The upper arm of a serving robot is a rectangular tube, open at the shoulder. Guests look straight down on that end, so it needs a neat closure.

Datum: the shoulder's axis, which crosses the tube's middle; heights run along the tube.
- Tube: 50 x 80 mm outside, 42 x 72 mm inside.
- Its end follows an arc across the 80 mm depth: 44 mm high at front and rear, 50 mm in the middle, radius 136.3 mm. The closure's top should lie flush with it.
- One 3.4 mm hole in the front wall, at 36 mm height, for an M3 screw from outside.
- A round plate, 70 mm across and centred on the axis, lies on one inner side wall. Stay clear of it and of a cable beside it.
- No load but wiping and knocks.
- Two per robot, 120 a year.

Seen from the side, the closure is a staple: a curved top and two legs that go down inside the tube. One strip of 3 mm aluminium gives all three. It is laser-cut, its crown rolled, its legs bent and one of them tapped.

The crown's outer radius is the tube's own 136.3 mm, so the two surfaces run on into each other along the side walls. Towards front and rear it goes over into short flats, which give the bends a straight start. The bends themselves are not flush: with 6 mm outside radius they leave a groove along the front and the rear wall, about 5 mm wide and 4.6 mm deep, where crumbs would gather. So both grooves are wiped free of grease and filled level with grey silicone once the closure is screwed down. It is a neutral-curing type, which doesn't attack aluminium, and needs about two days to set through. To take the closure out again, the silicone is cut along the walls with a blade.

The strip is 41.4 mm wide, with 0.3 mm of play at each side. The front leg lies against the wall, where the screw pulls it, and the rear leg stands 0.3 mm off, so bending scatter doesn't jam it. The legs end 24 mm above the axis. That is low enough for the screw at 36 mm, and clear of the round plate, which is only 51 mm wide at that height. Six turns of M3 in the sheet need no nut.

CAD program (CadQuery, mm):

```python
"""Shoulder cap. A curved strip that closes the upper arm, its two legs inside the tube."""

import math
import cadquery as cq

SIDES = (1, -1)  # the two sides of the sheet's centre line


def cos(degrees):
    return math.cos(math.radians(degrees))


def tan(degrees):
    return math.tan(math.radians(degrees))


def bent(plane, points, t, radii=None):
    """The section of sheet t thick along a centre line, with an inside radius of t at each corner unless radii says otherwise."""
    points = [cq.Vector(*p) for p in points]
    ways = [(b - a).normalized() for a, b in zip(points, points[1:])]
    left = [cq.Vector(-w.y, w.x) * (t / 2) for w in ways]
    shifts = [
        left[0],
        *((a + b) * (1 / (1 + u.dot(v))) for a, b, u, v in zip(left, left[1:], ways, ways[1:])),
        left[-1],
    ]
    outlines = []
    for side in SIDES:
        corners = [p + s * side for p, s in zip(points, shifts)]
        outline = [corners[0]]
        for corner, u, v, r in zip(corners[1:], ways, ways[1:], radii or [t] * len(points)):
            reach = (r if u.cross(v).z * side > 0 else r + t) * math.tan(u.getAngle(v) / 2)
            outline += [corner - u * reach, corner + v * reach]
        outlines.append([*outline, corners[-1]])

    # out along one side, back along the other
    there, back = outlines[0], outlines[1][::-1]
    section = cq.Workplane(plane).moveTo(there[0].x, there[0].y)
    for outline in (there, back):
        if outline is back:
            section = section.lineTo(back[0].x, back[0].y)
        for start, end in zip(outline[1:-1:2], outline[2:-1:2]):
            section = section.lineTo(start.x, start.y).tangentArcPoint((end.x, end.y), relative=False)
        section = section.lineTo(outline[-1].x, outline[-1].y)
    return section.close()


TUBE_WIDE = 50
TUBE_DEEP = 80
TUBE_WALL = 4
UPPER_TOP, CROWN = 44, 6  # the tube ends over the shoulder in an arc
CROWN_R = (TUBE_DEEP**2 / 4 + CROWN**2) / (2 * CROWN)
CAP_T, CAP_LEG, CAP_SCREW_Z = 3, 24, 36
CAP_HOLE_D = 3

half, rise = TUBE_DEEP / 2 - TUBE_WALL - CAP_T / 2, 12  # the flats beside the arc rise by this angle
middle = CROWN_R - CAP_T / 2
peak = UPPER_TOP + CROWN - CROWN_R + middle / cos(rise)
corner = peak - half * tan(rise)
# The bends' grooves along the front and rear wall are filled level with silicone after fitting; it is not drawn
cap = bent(
    "YZ",
    [(-half, CAP_LEG), (-half, corner), (0, peak), (half - 0.3, corner), (half - 0.3, CAP_LEG)],
    CAP_T,
    [CAP_T, CROWN_R - CAP_T, CAP_T],
).extrude(TUBE_WIDE / 2 - TUBE_WALL - 0.3, both=True)

# The screw hole in the front leg
screw_hole = (
    cq.Workplane("XZ", origin=(0, TUBE_WALL - TUBE_DEEP / 2, CAP_SCREW_Z))
    .circle(CAP_HOLE_D / 2)
    .extrude(-CAP_T)
)

result = cap.cut(screw_hole)
```
